We need the face half of a toy robot's hollow head. The head is closed round a neck link and rocked by a weak spring motor, so weight counts. Heights are above the neck's pivot; depths are from the seam between the halves.

- The rear half's rim, to be matched: 27 mm wide at height 6.9, 21.2 mm at height 35, corners of 3.8 mm radius. Ear tabs span 30 mm and are 7.8 mm high, centred at 23.6, with corners of 2 mm radius.
- The rear half has two 1.95 mm sockets on the centre line, at heights 12.5 and 28. Both end 5.1 mm behind the seam.
- The neck link is 4.8 mm wide, enters from below and lies 3.4 mm deep in this half and 0.35 mm in the other. It has a 1.95 mm hole at height 12.5.
- The halves are joined for good; no fastener may show.
- Under 2 g. The face is printed later, so it should be flat.
- 300,000 pieces yearly.

A thin ABS shell suits the weight limit and takes solvent cement, which joins the halves with nothing to see. The wall is 1.2 mm and the half is 6.3 mm deep. Its sides lean by 1.5° so that it leaves a plain two-part mould, gated on the seam where the joint hides the mark. The face is drawn flat for printing, and its edge is rounded to 3.1 mm.

So that the face stays flat, the bosses behind it and their pegs are crosses of ribs, 3 mm and 1.8 mm across. The wall of 1.2 mm bears ribs of about 0.7 mm without a mark; solid bosses, 3 mm thick, would make it sink at heights 12.5 and 28. The ribs are 0.7 mm thick at the wall and thin to about 0.5 mm at the pegs' tips, so that they leave the mould. Where they cross, they measure 1 mm from corner to corner, still less than the wall.

Two 1.8 mm pegs stand on 3 mm bosses. The upper boss ends at the seam. The lower one stops 3.4 mm short of it and forms the seat for the neck; its peg runs through the neck's hole and on into the rear socket. One peg thus locates the neck and both halves, and keeps the neck from being drawn out while the halves stay shut. It doesn't keep them shut: it is 0.15 mm loose in the neck and in the socket, so the head depends on sound cement round the rim.

The notch in the jaw is 4.95 mm wide, 0.15 mm more than the neck, so the notch also keeps the head from turning on the peg.

The model, in CadQuery:

```python
"""Head front."""

import math
import cadquery as cq

WALL = 1.2  # of the shell
DRAFT = 0.6  # of the bosses and of the ribs that form them
SKIN_DRAFT = 1.5
LEAD = 0.3  # lead-in of pegs and holes
GAP = 0.15  # between pieces that pass each other
SLIP = 0.15  # across pegs, sockets and seats that only locate
NECK_FRONT = 3.9  # this and HEAD_SEAM are measured forward from the seam of the robot's torso, not from the head's
PEG_ENTRY = 2
HEAD_LOW, HEAD_HIGH, HEAD_JAW, HEAD_CROWN = 6.9, 35, 27, 21.2
HEAD_HALF_DEPTH = 6.3
HEAD_SEAM = 0.5
HEAD_CORNER = 3.8
FACE_EDGE = 3.1
EAR_SPAN, EAR_HEIGHT, EAR_AT, EAR_HALF_DEPTH, EAR_CORNER, EAR_EDGE = 30, 7.8, 23.6, 3.6, 2, 1.4
HEAD_PEGS, HEAD_PEG, HEAD_BOSS = (12.5, 28), 1.8, 3.8
CROSS_RIB = 0.7  # of bosses and pegs, at the wall; thicker ribs would mark the face
NECK_WIDTH = 4.8


def peg(root, seat, tip, height):
    """A boss and its peg with a lead-in at its tip, as a cross of two ribs."""
    boss_r, peg_r = (HEAD_BOSS - 0.8) / 2, HEAD_PEG / 2
    root_r = boss_r + (root - seat) * math.tan(math.radians(DRAFT))
    pin = (
        cq.Workplane("XZ", origin=(0, height, 0))
        .polyline([
            (0, root),
            (root_r, root),
            (boss_r, seat),
            (peg_r, seat),
            (peg_r, tip + LEAD),
            (peg_r - LEAD, tip),
            (0, tip),
        ])
        .close()
        .revolve(360, (0, 0), (0, 1))
    )
    plane = cq.Plane(origin=(0, height, root), xDir=(1, 0, 0), normal=(0, 0, -1))
    across = cq.Workplane(plane).rect(2 * HEAD_BOSS, CROSS_RIB).extrude(root - tip, taper=DRAFT)
    along = cq.Workplane(plane).rect(CROSS_RIB, 2 * HEAD_BOSS).extrude(root - tip, taper=DRAFT)
    return pin.intersect(across.union(along))


def head_box(edge, inset):
    """Half of the head from its seam forward, smaller by inset."""
    outline = cq.Wire.makePolygon(
        [
            cq.Vector(-HEAD_JAW / 2, HEAD_LOW, 0),
            cq.Vector(HEAD_JAW / 2, HEAD_LOW, 0),
            cq.Vector(HEAD_CROWN / 2, HEAD_HIGH, 0),
            cq.Vector(-HEAD_CROWN / 2, HEAD_HIGH, 0),
        ],
        close=True,
    )
    outline = outline.fillet2D(HEAD_CORNER, outline.Vertices())
    box = cq.Workplane("XY").add(outline).toPending()
    if inset:
        box = box.offset2D(-inset)
    return (
        box.extrude(HEAD_HALF_DEPTH - inset, taper=SKIN_DRAFT)
        .faces(">Z")
        .edges()
        .fillet(edge - inset)
    )


def neck_notch(depth):
    return cq.Workplane("XY", origin=(0, HEAD_LOW + WALL / 2, 0)).box(NECK_WIDTH + SLIP, 3 * WALL, 2 * depth)


def head_shell(edge, notch):
    ears = (
        cq.Workplane("XY", origin=(0, EAR_AT, 0))
        .placeSketch(cq.Sketch().rect(EAR_SPAN, EAR_HEIGHT).vertices().fillet(EAR_CORNER))
        .extrude(EAR_HALF_DEPTH, taper=SKIN_DRAFT)
        .faces(">Z")
        .edges()
        .fillet(EAR_EDGE)
    )
    return ears.union(head_box(edge, 0)).cut(head_box(edge, WALL)).cut(neck_notch(notch))


NECK_SEAT = (NECK_FRONT - HEAD_SEAM, HEAD_SEAM - GAP)  # how deep the neck lies in the front half and in the back half

part = head_shell(FACE_EDGE, NECK_SEAT[0])
for height, seat, tip in zip(HEAD_PEGS, (NECK_SEAT[0], 0), (NECK_SEAT[1] + PEG_ENTRY, PEG_ENTRY + 1)):
    part = part.union(peg(HEAD_HALF_DEPTH - WALL, seat, -tip, height))


result = part
```
